Each road wheel of a 230 kg tracked robot turns on a fixed axle that stands out from a 9.53 mm aluminium hull plate with a 20 mm bore. The wheel's double-row bearing, 15 × 35 × 15.9, has its inner ring between 52.1 and 68 mm from the plate's outer face; just behind it the wheel's hub narrows to a 30 mm bore, and nearer the plate the wheel is hollow to 72 mm. Its tread lies between 15 and 85 mm from the plate. At worst the robot's whole weight, 2.3 kN, lands on one wheel, in mud and water. The wheel must come off outward for service, the back of the plate can be reached during assembly, and 320 axles are made a year.

With 2.3 kN on the tread's outer edge, 85 mm from the plate, the root sees 196 N m. The axle is turned from 7075 bar, whose strong thread lets one M10 screw hold it from behind. Prying over a foot 33.5 mm wide adds 196 / 0.01675 = 11.7 kN to that screw; a narrower foot would add more.

A 19.96 mm spigot centres the axle in the plate and stops 0.5 mm short of its back, so the screw clamps the foot. Its 16 mm head would go into the 20 mm bore, so a 30 × 2.5 mm washer lies under it. The M10 thread runs 28 mm deep, through the spigot into the foot.

The body is 28 mm, to pass the hub's 30 mm bore. It steps to a 22 mm shoulder for the inner ring and a 15 mm journal, where the same load does most on the tread's inner edge, 37.1 mm nearer the plate than the shoulder: 85 N m and 258 MPa, about half the yield strength of 7075-T6. A circlip groove keeps the bearing on and lets the wheel come off outward. Two flats, 24 mm apart, take a spanner.

The part in build123d (millimetres):

```python
"""Road wheel stub. A roller's axle, screwed on from behind, with flats for a spanner; a road wheel's stands on a wide foot, with a spigot through its plate.
z points outward from the plate; z = 0 lies on the wheel's outer face, and the plate's outer face on z = -85."""

from math import dist
from build123d import *

PLATE = 9.53
MAIN_TRACK_AT, MAIN_TRACK_WIDTH = 230, 70  # "at": from the vehicle's middle plane
ROLLER_BEARING_DEPTH = 17
HULL_X = 180
BEARINGS = {"6910": (50, 72, 12, 130, "deep groove ball bearing 6910-2RS"), "6810": (50, 65, 7, 52, "deep groove ball bearing 6810-2RS"),
            "6806": (30, 42, 7, 26, "deep groove ball bearing 6806-2RS"), "6904": (20, 37, 9, 37, "deep groove ball bearing 6904-2RS"),
            "6004": (20, 42, 12, 69, "deep groove ball bearing 6004-2RS"), "3202": (15, 35, 15.9, 66, "double row angular contact ball bearing 3202-2RS"),
            "71910": (50, 72, 12, 130, "sealed angular contact ball bearing 71910"), "7204": (20, 47, 14, 110, "angular contact ball bearing 7204"),
            "30202": (15, 35, 11.75, 55, "taper roller bearing 30202"), "7001": (12, 28, 8, 21, "sealed angular contact ball bearing 7001"),
            "5013": (50, 80, 13, 270, "crossed roller bearing 5013, 20.9 kN"), "6204": (20, 47, 14, 106, "deep groove ball bearing 6204-2RS")}
CIRCLIPS = {8: (0.8, 7.6, 0.9, 3.2, 1.5, 1.2, 1.8, 0.2), 15: (1, 14.3, 1.1, 3.6, 2.2, 1.7, 3.3, 0.7), 20: (1.2, 19, 1.3, 4, 2.6, 2, 3.6, 1.3), 50: (2, 47, 2.15, 6.9, 5.1, 2.5, 6.3, 9.8)}
WAY = {sign + axis: Vector(*[(k == i) * (1 if sign == "+" else -1) for k in range(3)]) for i, axis in enumerate("xyz") for sign in "+-"}
DOWN = (Align.CENTER, Align.CENTER, Align.MAX)


def spots(face, level, points):
    """Places on a face such as "+z", their z pointing out of it. Points give the other two coordinates in the order x, y, z."""
    k = "xyz".index(face[1])
    return [Location(Plane((*p[:k], level, *p[k:]), z_dir=WAY[face])) for p in points]


def across(axis, level):
    """The sketch plane square to an axis, with the coordinates of spots()."""
    return {"x": Plane.YZ.offset(level), "y": Plane.XZ.offset(-level), "z": Plane.XY.offset(level)}[axis]


def rounded(points, radius=0):
    """A polygon whose corners (x, y) or (x, y, radius) are rounded."""
    turn = sum(p[0] * q[1] - q[0] * p[1] for p, q in zip(points, [*points[1:], points[0]]))
    points = list(points) if turn > 0 else list(points)[::-1]
    with BuildSketch(mode=Mode.PRIVATE) as sketch:
        Polygon(*[p[:2] for p in points], align=None)
        for p in points:
            if r := p[2] if len(p) > 2 else radius:
                fillet(sketch.vertices().sort_by_distance((*p[:2], 0))[0], r)
    return sketch.sketch


def oblong(x0, x1, y0, y1, radius=0):
    return rounded([(x0, y0), (x1, y0), (x1, y1), (x0, y1)], radius)


def pad(sketch, axis, start, end, mode=Mode.ADD):
    """Extrudes a sketch along an axis from start to end."""
    extrude(across(axis, start) * sketch, amount=abs(end - start), dir=WAY[("+" if end > start else "-") + axis], mode=mode)


def pocket(sketch, axis, start, end):
    pad(sketch, axis, start, end, Mode.SUBTRACT)


def chamfered(points):
    """The corners of a section (r, z), with those given as (r, z, chamfer) broken."""
    out = []
    for k, p in enumerate(points):
        for q in (points[k - 1], points[(k + 1) % len(points)]) if len(p) > 2 else (p,):
            share = p[2] / dist(p[:2], q[:2]) if len(p) > 2 else 0
            out.append((p[0] + (q[0] - p[0]) * share, p[1] + (q[1] - p[1]) * share))
    return out


def turned(section, mode=Mode.ADD):
    revolve(Plane.XZ * rounded(section), Axis.Z, mode=mode)


def groove(shaft, at, outward):
    """The corners of a circlip's groove, rising along z; the clip lies against a face at 'at' and stands off it toward outward."""
    d, width = CIRCLIPS[shaft][1:3]
    z0, z1 = sorted((at, at + outward * width))
    return [(shaft / 2, z0), (d / 2, z0), (d / 2, z1), (shaft / 2, z1)]


def holes(face, level, points, d, depth):
    """Plain holes; one at a metric thread's diameter is tapped."""
    with Locations(*spots(face, level, points)):
        Cylinder(d / 2, depth, align=DOWN, mode=Mode.SUBTRACT)


STUB_SPIGOT = 20
ROLLER_SHOULDER = -ROLLER_BEARING_DEPTH - BEARINGS["3202"][2]
ROAD_STUB = MAIN_TRACK_AT + MAIN_TRACK_WIDTH / 2 - HULL_X  # from the plate to the roller's face


def stub_section(length, spigot=False):
    face, seat = -ROLLER_BEARING_DEPTH, ROLLER_SHOULDER
    r, end = STUB_SPIGOT / 2 - 0.02, 0.5 - PLATE - length
    foot = [(0, end), (r, end, 0.5), (r, -length), (16.75, -length, 0.3), (16.75, 20 - length), (14, 23 - length)] if spigot else [(0, -length), (14, -length, 0.5)]
    return chamfered([*foot, (14, seat - 2, 0.5), (11, seat - 2), (11, seat), (7.5, seat), *groove(15, face, 1), (7.5, face + 4, 0.5), (0, face + 4)])


length = ROAD_STUB
spigot = True

section = stub_section(length, spigot)
with BuildPart() as part:
    turned(section)
    holes("-z", section[0][1], [(0, 0)], *((10, 28) if spigot else (8, 19)))
    for s in (-1, 1):
        pocket(oblong(s * 12, s * 15, -15, 15), "z", -ROLLER_BEARING_DEPTH - 28, 0)

result = part.part
```
